Inside a foam-covered animal figure, a hoop of 6 mm rod stands across the body and shapes the back. This part holds the hoop up from two frame rails and steadies its flanks. Heights are from the tops of the rails, widths from the body's middle.

- Rails: 25 mm wide, centred 100 mm to each side.
- Hoop, on its centre line: crown 334 mm up and flat for 17 mm each side, then arcs of 311 mm radius down to vertical sides 328 mm out.
- The part lies against the hoop's front face and holds it at the crown and at both flanks.
- Another rod runs lengthwise over the crown, and foam lies 5 mm outside the hoop. Stay clear of both.
- Load: 50 N of foam and hide on the crown.
- Need: 20 a year.

One piece of 6 mm mild steel rod can do all three jobs if it is bent like a hat. The brim lies on both rails and runs out to 331 mm each side, flush with the hoop's outer face. The crown of the hat rises between the rails to meet the hoop.

The uprights stand 82 mm out, just inside the rails, so that each rail still has about 21 mm of straight brim to weld to. The top lies 329 mm above the rails on its centre line. There its two corners lap the hoop's arcs, and the middle stays 5 mm below the crown, clear of the lengthwise rod.

Each upright carries 25 N. At 326 mm long, with pinned ends, it would buckle at about 1,200 N, so thicker rod gains nothing. All four bends are square and share one radius, 9 mm on the centre line, so one bending tool makes the whole part.

The part in FreeCAD (millimetres):

```python
"""Hoop prop 3, drawn flat: x runs across the body from its middle, y runs up, and the tops of the rails lie at y = 1430."""

import math
import FreeCAD as App
import Part
from FreeCAD import Vector

SHEET = 3
HOOP_ROD = 6
UPPER_TOP = 1430
HOOP_XS = (-370, -520, -800, -1050, -1300, -1640)
PROP_SEATS = [*[(x, UPPER_TOP) for x in HOOP_XS[2:5]], (HOOP_XS[5], UPPER_TOP + SHEET)]
PROP_Y = 82
BEDDING, ROD_BEND_R = 1, 1.5 * HOOP_ROD  # the cage presses so far into the foam; the tightest bend of its rod
HOOP_INSET = 1.5 * HOOP_ROD - BEDDING
TORSO_ROOM = [(-1815, 1075, 1490, 165), (-1750, 932, 1610, 256), (-1640, 842, 1706, 300), (-1470, 790, 1764, 322), (-1300, 755, 1772, 336),
              (-1050, 730, 1750, 358), (-800, 744, 1716, 342), (-520, 848, 1682, 298), (-370, 952, 1624, 235), (-285, 1002, 1608, 202),
              (-175, 1014, 1608, 196)]
ROOM_ROUND = 0.95  # corner radius as a share of the half width


def room_row(rows, x):
    return next(row for row in rows if row[0] == x)


def hoop_corner(x):
    """The radius of a hoop's centre line at its corners, and their middles: how far out, the lower one's height and the upper one's."""
    _, floor, roof, half = room_row(TORSO_ROOM, x)
    corner = ROOM_ROUND * half
    return corner - HOOP_INSET, half - corner, floor + corner, roof - corner


def hoop_reach(x, z):
    """How far out a rod at height z must reach to lap its hoop."""
    radius, out, low, high = hoop_corner(x)
    return round(out + math.sqrt(radius ** 2 - max(low - z, z - high, 0) ** 2) + HOOP_ROD / 2)


def hoop_top(x, y, inset=0):
    radius, out, _, high = hoop_corner(x)
    return high + math.sqrt((radius - inset) ** 2 - (y - out) ** 2)


def cornered(points, radius):
    """A wire through the points, its square corners rounded."""
    points = [Vector(x, y, 0) for x, y in points]
    edges = []
    start = points[0]
    for before, corner, after in zip(points, points[1:], points[2:]):
        back = (before - corner).normalize() * radius
        ahead = (after - corner).normalize() * radius
        middle = corner + (back + ahead) * (1 - math.sqrt(0.5))
        edges.append(Part.LineSegment(start, corner + back).toShape())
        edges.append(Part.Arc(corner + back, middle, corner + ahead).toShape())
        start = corner + ahead
    edges.append(Part.LineSegment(start, points[-1]).toShape())
    return Part.Wire(edges)


def prop_path(k):
    """From flank to flank over the upper rails, with a hat between them whose corners lap the hoop's crown."""
    x, seat = PROP_SEATS[k]
    low = seat + HOOP_ROD / 2
    top = round(hoop_top(x, PROP_Y - ROD_BEND_R, ROD_BEND_R)) + ROD_BEND_R
    half = [(hoop_reach(x, low), low), (PROP_Y, low), (PROP_Y, top)]
    return cornered([*half, *[(-y, z) for y, z in half[::-1]]], ROD_BEND_R)


path = prop_path(2)
d = HOOP_ROD

profile = Part.Wire(Part.Circle(path.Vertexes[0].Point, Vector(-1, 0, 0), d / 2).toShape())
rod = path.makePipeShell([profile], True, False)

result = rod
Part.show(result)
```
